This is the rear half of a tilting camera pod, and it must also cool the camera. Datum: the tilt axis is x, to port; y aft, z up, in mm.
- The front half meets it at y = 0. A block of it, 32 wide, reaches back to y = 9.5 above z = 17.8. It has M2 threads at x = -18 and 28, z = ±13. The halves and the pivots are screwed together on a bead of silicone sealant, which also fills the gap round the block.
- Pivots of 16 diameter lie on the axis at both ends. The starboard one takes a radial M2 screw from behind at x = -18.
- Arm faces: x = -22 and 32.
- Camera: 2 W, back face at y = 11, x = 0 to 16, z = -6 to 13, with a soft pad that works at 1.4. Its plug faces starboard at x = 0.
- Free radius for turning: 30, but 25.8 from x = 22 to 32.
- Splashes and knocks; 80 a year.

Two watts decide the material. Through a nylon wall of only 2.2 behind the camera, the drop would be 2 x 0.0022 / (0.25 x 0.000304) = 58 K before the heat met any air. Aluminium makes that drop negligible. At 13 W/m² K, the half barrel's 3,700 mm² then sheds 2 W at about 42 K over still air.

It is turned and bored to 16 as a whole barrel of 44, which makes the pivot seats round. It is then milled down to the parting and pocketed from inside. The pocket behind the camera stops at y = 12.4, so the pad is held at 1.4. A deeper one, to 17.5, gives the plug and its wires room.

The step for the front half's block has 0.3 of play. It leaves a shelf only 1 thick beside the pocket, the part's weakest spot. Four counterbored holes and one for the pivot's screw are drilled from outside. Paint protects the surface.

The part in CadQuery (millimetres):

```python
"""Pod back. The camera's heat sink."""

import cadquery as cq

PRINT_PLAY = 0.3
CLEAR = {1.7: 1.9, 2: 2.4, 2.2: 2.5, 2.5: 2.9, 3: 3.4, 4: 4.5}  # ISO 273 medium for the metric sizes
THERMAL_GAP = 1.4
ARM_GAP = 64
BOSS_X = -22  # face of the starboard arm's bearing boss
PIVOT_D = 16
PIVOT_SCREW = 4
POD_D, POD_FROM, POD_TO = 44, BOSS_X + 0.5, ARM_GAP / 2 - 0.5
POD_END = 7.5
COLLAR_R, COLLAR_W = 23.5, 6.5
BAND_R, BAND_W, BAND_EDGE, BACK_PANEL, BACK_PANEL_Y = 24, 30, 1, (24, 15), 22  # raised band round the back, with a sunk panel
FRAME_W = 31
FRAME_D = 18
STEP_W, STEP_Y, STEP_Z, STEP_R = FRAME_W + 1, (FRAME_D + 1) / 2, 17.8, 2  # where the parting steps round the front half's block
POD_SCREWS = [(x, z) for x in (BOSS_X + PIVOT_SCREW, ARM_GAP / 2 - PIVOT_SCREW) for z in (-13, 13)]
CROSS_SEAT, POD_SCREW_SEAT, POD_COUNTERBORE = 20, 12, 4.2
CAMERA_BACK = 11
POCKET_R = 3
POD_POCKETS = [(POD_FROM + POD_END, POD_TO - POD_END, high, deep) for high, deep in ((38, 5), (33, 9), (31, CAMERA_BACK + THERMAL_GAP))] + [(-13, -1, 24, 17.5)]  # from, to, high, deep


def section(points, plane="XZ"):
    """A half section of (x, radius) points, to revolve about x."""
    return cq.Workplane(plane).polyline(points).close()


def pod_front_side(play=0.0):
    """All that lies ahead of the parting, which steps round the front half's block."""
    step = (
        cq.Workplane("XZ", origin=(0, 0, STEP_Z - play + 15 / 2))
        .rect(STEP_W + 2 * play, 15)
        .extrude(-STEP_Y - play)
        .edges("|Y")
        .fillet(STEP_R)
    )
    return cq.Workplane("XY").box(80, 40, 80).translate((0, -20, 0)).union(step)


r, band, c = POD_D / 2, BAND_W / 2, BAND_EDGE
back = section([
    (POD_FROM, PIVOT_D / 2), (POD_FROM, r), (-band, r), (-band, BAND_R - c), (c - band, BAND_R), (band - c, BAND_R), (band, BAND_R - c), (band, r),
    (POD_TO - COLLAR_W, r), (POD_TO - COLLAR_W, COLLAR_R), (POD_TO, COLLAR_R), (POD_TO, PIVOT_D / 2),
]).revolve(360, (0, 0, 0), (1, 0, 0))
back = back.cut(pod_front_side(PRINT_PLAY))

for start, end, high, deep in POD_POCKETS:
    pocket = (
        cq.Workplane("XZ", origin=((start + end) / 2, 0, 0))
        .rect(end - start, high)
        .extrude(-deep)
        .edges("|Y")
        .fillet(POCKET_R)
    )
    back = back.cut(pocket)

panel = cq.Workplane("XZ", origin=(0, BACK_PANEL_Y, 0)).rect(*BACK_PANEL).extrude(-5).edges("|Y").fillet(STEP_R)
back = back.cut(panel)

back = (
    back.copyWorkplane(cq.Workplane("ZX", origin=(0, POD_SCREW_SEAT + 12, 0)))
    .pushPoints([(z, x) for x, z in POD_SCREWS])
    .cboreHole(CLEAR[2], POD_COUNTERBORE, 12)
    .copyWorkplane(cq.Workplane("ZX", origin=(BOSS_X + PIVOT_SCREW, CROSS_SEAT + 12, 0)))
    .pushPoints([(0, 0)])
    .cboreHole(CLEAR[2], POD_COUNTERBORE, 12)
)

result = back
```
